Behind its fuel tank a drone carries a backup battery on the open deck. It needs a cover that also holds it in place. Datum: the deck's surface under the battery's centre; x to the right, y rearward.

- Battery: 150 × 54 × 82 mm, 1.3 kg, on foam that squeezes to 4 mm. A second foam pad, 6 mm thick, goes on top and should be squeezed by about a quarter.
- Two M6 rods stand at x = ±100, y = -12, and reach 110 mm high. Each has a nut 5.2 mm high at its foot.
- Leads leave rearward, up to 63 mm above the deck, to sockets at x = ±56.
- A hatch begins 38 mm ahead of the datum and an antenna's foot 40 mm behind it.
- Hold the battery against 26 N in any direction.
- Removed by hand, without looking for the fit. The battery warms in use.
- Rain; 100 a year.

The hood has to guide as well as cover, so its inside matters most. I have it laser-sintered in PA12, which forms the guides with the shell, and no tool is needed for 100 a year.

Six tapered ribs stand inside, two at the front, two at the back and one at each end. Low down the front and back ones meet the walls, so the hood passes over a battery up to 7 mm out of line fore and aft. From 70 mm up all six leave it only 0.5 mm a side.

The hood's rim lands on the deck. Two 11 mm bosses surround the rods and end 0.3 mm above the nuts at their feet, which stop the roof from bending further. Hand nuts on top therefore cannot crush the battery: the roof stops where the upper foam is 4.4 mm thick.

Walls are 1.6 mm, thinning to 1.0 mm along the rounded top edge. The hood is 72 mm deep and fits between hatch and antenna. In the back, two slots 32 mm wide and 68 mm high, open at the bottom, let it lift off over the leads. Five upright slots between them let heat out.

The part in CadQuery (millimetres):

```python
"""Battery hood. Two wing nuts draw it down on the battery, which six tapered ribs steer in from 7 mm aside and then hold.
The origin lies on the deck, 234 mm ahead of the battery's centre."""

import cadquery as cq

BOTH = (-1, 1)
CLEAR = {3: 3.4, 4: 4.5, 5: 5.5, 6: 6.6}
HOOD_HALF, HOOD_FRONT, HOOD_BACK, HOOD_H, HOOD_WALL, HOOD_ROUND = 116, 198, 270, 92, 1.6, 10
BATTERY_SIZE = (150, 54, 82)
BATTERY_Y = 234
HOOD_RODS = [(s * 100, 222) for s in BOTH]
HOOD_RIB_X, HOOD_RIB_Z, HOOD_PLAY, HOOD_SLOT = 35, (15, 70), 0.5, (32, 68)
DECK_SOCKETS = [(s * 56, 292) for s in BOTH]


def slab(x0, x1, y0, y1, z0, z1, radius):
    """A block between these faces, its upright edges rounded."""
    return (
        cq.Workplane("XY", origin=((x0 + x1) / 2, (y0 + y1) / 2, z0))
        .box(x1 - x0, y1 - y0, z1 - z0, centered=(True, True, False))
        .edges("|Z")
        .fillet(radius)
    )


def lead_in(at, d, size):
    """The chamfer at the mouth of a bore."""
    return cq.Workplane(obj=cq.Solid.makeCone(d / 2 + size, d / 2, size, pnt=cq.Vector(*at)))


t, roof, (low, high) = HOOD_WALL, HOOD_H - HOOD_WALL, HOOD_RIB_Z
length, width = (size / 2 + HOOD_PLAY for size in BATTERY_SIZE[:2])

hood = slab(-HOOD_HALF, HOOD_HALF, HOOD_FRONT, HOOD_BACK, 0, HOOD_H, HOOD_ROUND).faces(">Z").edges().fillet(3)
hood = hood.cut(slab(t - HOOD_HALF, HOOD_HALF - t, HOOD_FRONT + t, HOOD_BACK - t, 0, roof, HOOD_ROUND - t))

for s, wall in zip(BOTH, (HOOD_FRONT + t, HOOD_BACK - t)):
    face = BATTERY_Y + s * width
    for k in BOTH:
        rib = (
            cq.Workplane("YZ", origin=(k * HOOD_RIB_X, 0, 0))
            .polyline([(wall, low), (face, high), (face, roof), (wall, roof)])
            .close()
            .extrude(t / 2, both=True)
        )
        hood = hood.union(rib)

for s, (x, y) in zip(BOTH, HOOD_RODS):
    rib = (
        cq.Workplane("XZ", origin=(0, y, 0))
        .polyline([(x, low), (s * length, high), (s * length, roof), (x, roof)])
        .close()
        .extrude(t / 2, both=True)
    )
    post = cq.Workplane("XY", origin=(x, y, 5.5)).circle(11 / 2).extrude(roof - 5.5)  # comes down on the rod's nut
    bore = cq.Workplane("XY", origin=(x, y, 0)).circle(CLEAR[6] / 2).extrude(HOOD_H)
    hood = hood.union(rib).union(post).cut(bore).cut(lead_in((x, y, 5.5), CLEAR[6], 1))

# vents, and slots for the leads
vents = (
    cq.Workplane("XZ", origin=(0, HOOD_BACK, HOOD_H / 2))
    .rarray(14, 1, 5, 1)
    .slot2D(50, 5, 90)
    .extrude(t)
)
slots = (
    cq.Workplane("XY")
    .pushPoints([(x, HOOD_BACK - t / 2) for x, _ in DECK_SOCKETS])
    .box(HOOD_SLOT[0], t, 2 * HOOD_SLOT[1])
    .edges("|Y")
    .fillet(5)
)
hood = hood.cut(vents).cut(slots)

result = hood
```
